Please design the part that stops a highchair's front feet from sliding and marking the floor.

It sits in a window in the foot's sole, 28 mm along the foot and 27 mm front to back. The sole is 2.5 mm thick, and its underside must stay 4 mm above the floor. Inside, two ribs stand 34.5 mm apart, centred on the window. The foot is made in two halves that close from front and rear, so the part can be laid in before closing.

Each one can carry about 60 N. The leg is upright when the chair is folded and leans 20° when it is open. A child must not be able to pull the part out. It meets water, food and cleaning agents. We use four on a chair, 120,000 a year.

Grip and quiet ask for rubber, and EPDM stands up to water and cleaning. The pad is pressed from a weighed charge in a simple mould.

It holds itself by shape. A 27.4 mm neck fits the 28 mm window, and lips 33 mm long lie above and below the sole. The groove between them is 2.7 mm high for the 2.5 mm wall. Once the foot is closed, the lips overlap the window by 2.5 mm at each end. The middle is solid and the upper lips are 5 mm high, so that a child can't pull the pad out. Beside a hollow, each upper lip would stand on a rubber wall 3 mm thick, 23 mm wide and 2.7 mm high. At a modulus of 5 MPa, tilting that wall inward by the 37° that frees the lip takes 5 × 52 × 0.65 / 2.7 = 63 N·mm, or about 35 N at 1.8 mm from the wall's middle; a small part on a child's product should stand 90 N. On the solid pad, 90 N on one lip is 90 / (23 × 5) = 0.8 MPa of shear, which the rubber bears; a lip 2.5 mm high would take twice that. The foot has room for the height. The upper lip stays clear of the ribs.

Below the sole there is 4 mm of solid rubber. Above it the middle is solid too: a hollow would save nearly half the rubber, but would let the lips give. The pad is 23 mm front to back. Its underside is flat to the leg, so it lies flat when folded and stands on its rear edge when open; wear there needs a test.

CAD program (CadQuery, mm):

```python
"""Floor pad."""

import cadquery as cq

WALL = 2.5
FOOT_SOLE = 4
SOLE_WINDOW = 28

neck, lip = SOLE_WINDOW / 2 - 0.3, SOLE_WINDOW / 2 + 2.5
top = FOOT_SOLE + WALL + 0.2
half = [
    (lip, 0),
    (lip, FOOT_SOLE),
    (neck, FOOT_SOLE),
    (neck, top),
    (lip, top),
    (lip, top + 5),  # high lips on a solid middle, so that a child can't pull the pad out
]

floor_pad = (
    cq.Workplane("XY", origin=(0, 0, -11.5))
    .polyline(half + [(-x, y) for x, y in reversed(half)])
    .close()
    .extrude(23)
)

# lip tops, then the sole's outer corners
floor_pad = floor_pad.edges("|Z and >Y").fillet(1)
floor_pad = floor_pad.edges("|Z and <Y").fillet(1.5)

result = floor_pad
```
